A microphone sits in a plastic pod that rests on the temple. Hair and glasses rub on the pod, and the user must not hear that.

Requirements, with depths from the flat inner face of the pod's top wall:
- Capsule: 4.0 mm across, 1.5 mm thick, sound entry in the middle of one face, two leads soldered to the other.
- The wall has a 2.4 mm sound hole on the capsule's axis.
- Two ribs, each 1.0 mm wide with centres 4.6 mm apart, end 2.5 mm from the wall and must keep the part pressed against it.
- Sound may reach the capsule only through the hole, not from inside the pod.
- Sweat and years of wear.
- 60,000 a year.

Rubbing noise travels through solid contact, so nothing hard may touch the capsule. A rubber cup holds it all round, and EPDM keeps its spring and bears sweat.

The cup is 2.9 mm tall in a 2.5 mm gap. The 0.4 mm of squeeze presses its closed end on the wall and seals round the sound hole. At 5.6 mm across, its walls stand on the two ribs.

The bore is 3.75 mm for the 4.0 mm capsule, which is pressed in and sealed by its own fit. It stops on a ring 0.85 mm thick with a 2.4 mm opening that continues the hole in the wall. The cup reaches 0.55 mm past the capsule's back, so the ribs bear on rubber only. The leads come out of the open end.

The part is round with a plain bore, so it is compression-moulded and parted at the open end.

CAD program (FreeCAD, mm):

```python
"""Microphone boot. A cup whose open end faces down; the capsule is pressed in up to the ring"""

import FreeCAD as App
import Part
from FreeCAD import Vector

MIC_D = 4
BOOT_D = 5.6
BOOT_H = 2.9
BOOT_RING = 0.85
BOOT_PORT = 2.4
BOOT_GRIP = 0.25

bore = MIC_D - BOOT_GRIP
bottom = Vector(0, 0, -BOOT_H)
boot = Part.makeCylinder(BOOT_D / 2, BOOT_H, bottom)
boot = boot.cut(Part.makeCylinder(BOOT_PORT / 2, BOOT_H, bottom))
boot = boot.cut(Part.makeCylinder(bore / 2, BOOT_H - BOOT_RING, bottom))

result = boot
Part.show(result)
```
